Together with a front plate 31 mm away, this piece ties a small robot's two shoulder actuators (1.5 N m peak each) to the one that turns its waist, and it carries the electronics and the stop switch. With x to the robot's left and z up from the waist's output on the trunk's centre line, the actuators' flat backs offer M2 threads at x ±45 and ±61, z 43, and at x 8 and 24, z 11.5 and 27.5; a cover screws on through this piece at x ±45, z 59, a 58 x 46 mm circuit board that must stay in reach stands in front on M2.5 screws at x ±25.5, z 43.5 and 82.5, and the switch needs an opening of 13 x 19.2 mm in a panel of 0.8 to 2.5 mm, clear of the waist case, which spans x -13 to 31. Two pairs of supply wires, 2.3 mm thick, leave past the left edge and need a tie; the cover's roof lies at z 89, and two pieces are needed a year.

All the backs lie in one plane, so a flat plate is enough, laser-cut from 5052-H32. With the front plate it takes a shoulder's torque as a pair of forces: 1.5 N m over 32.5 mm is 46 N in the plane of the sheet. That is light work for 1.5 mm, a thickness the switch also accepts.

The outline follows the actuators: 60 mm wide at the foot, sloping out at 35° to 109 mm, stepping out to 135 mm at the shoulders, and in again to end at z 87 under the roof.

A window of 43 x 42 mm opens the way to the circuit board. It leaves 2.8 mm of metal beside the board's screw holes. The switch sits at x -23, z 22, where the waist case ends early; its opening clears that case by 3.5 mm. On the left slope two slots leave a bar 4.6 mm wide, as wide as two wires side by side, so a cable tie can hold the two pairs one on the other.

The model, in CadQuery:

```python
"""Trunk back, drawn flat: x runs to the robot's left, y is the brief's z, and the thickness runs toward the front plate."""

import math
import cadquery as cq

T = 1.5
CORNER = 2
M2_CLEAR = 2.2
M25_CLEAR = 2.7
CASE = 31
HALF = CASE / 2
TAIL = 31
HORN_Z = HALF + 4
GRID = 8
NEAR = 8
FAR = 24
SHOULDER_X, SHOULDER_Z, TRUNK_TOP = 53, 67, 89
TRUNK_LOW, TRUNK_FOOT = 1, 30
TRUNK_FLANK = 35  # degrees from upright
STACK_Z = 63
STACK_HOLES = [(i * 25.5, j * 19.5) for i in (-1, 1) for j in (-1, 1)]
BACK_WINDOW = (43, 42)
SWITCH_AT = (-23, 22)
COVER_HOLES = [(side * (SHOULDER_X - GRID), SHOULDER_Z - NEAR) for side in (-1, 1)]
COVER_OPEN = 32
POWER_D = 2.3  # silicone wire: 18 AWG for the supply pairs
TIE_SLOT_W, TIE_SLOT_L, TIE_BAR_MIN, TIE_INSET = 2, 3.5, 3.5, 4.5
TIE_BAR = max(2 * POWER_D, TIE_BAR_MIN)
SUPPLY_TIE_UP = 28
ROCKER_SWITCH_CUT_L = 19.2  # cut-out length
ROCKER_SWITCH_CUT_W = 13  # cut-out width

SHOULDER_SCREWS = [(side * (SHOULDER_X + w), SHOULDER_Z - FAR) for side in (-1, 1) for w in (-GRID, GRID)]
WAIST_SCREWS = [(s, HORN_Z + w) for s in (NEAR, FAR) for w in (-GRID, GRID)]


def flank(up):
    """A tie's place in a trunk plate, so far up its flank."""
    a = math.radians(TRUNK_FLANK)
    return (
        TRUNK_FOOT - TIE_INSET * math.cos(a) + up * math.sin(a),
        TRUNK_LOW + TIE_INSET * math.sin(a) + up * math.cos(a),
        0,
    )


edge, under, last = SHOULDER_X + HALF - 1, SHOULDER_Z - TAIL, SHOULDER_Z - NEAR + 5
half_outline = [
    (TRUNK_FOOT, TRUNK_LOW),
    (TRUNK_FOOT + (under - TRUNK_LOW) * math.tan(math.radians(TRUNK_FLANK)), under),
    (edge, under),
    (edge, last),
    (COVER_OPEN + 4, TRUNK_TOP - 2),
]

window = (
    cq.Workplane("XY")
    .center(0, STACK_Z)
    .rect(*BACK_WINDOW)
    .extrude(T)
    .edges("|Z")
    .fillet(3)
)

# The slots beside the tie's bar; x runs along the flank and the leads run along y.
tie_slots = (
    cq.Workplane("XY")
    .pushPoints([(side * (TIE_BAR + TIE_SLOT_W) / 2, 0) for side in (-1, 1)])
    .rect(TIE_SLOT_W, TIE_SLOT_L)
    .extrude(T)
    .edges("|Z")
    .fillet(0.4)
    .rotate((0, 0, 0), (0, 0, 1), 90 - TRUNK_FLANK)
    .translate(flank(SUPPLY_TIE_UP))
)

plate = (
    cq.Workplane("XY")
    .polyline(half_outline + [(-x, y) for x, y in reversed(half_outline)])
    .close()
    .extrude(T)
    .edges("|Z")
    .fillet(CORNER)
    .faces(">Z")
    .workplane(origin=(0, 0, T))
    .pushPoints(SHOULDER_SCREWS + WAIST_SCREWS + COVER_HOLES)
    .hole(M2_CLEAR)
    .pushPoints([(x, z + STACK_Z) for x, z in STACK_HOLES])
    .hole(M25_CLEAR)
    .pushPoints([SWITCH_AT])
    .rect(ROCKER_SWITCH_CUT_W, ROCKER_SWITCH_CUT_L)
    .cutThruAll()
    .cut(window)
    .cut(tie_slots)
)

result = plate
```
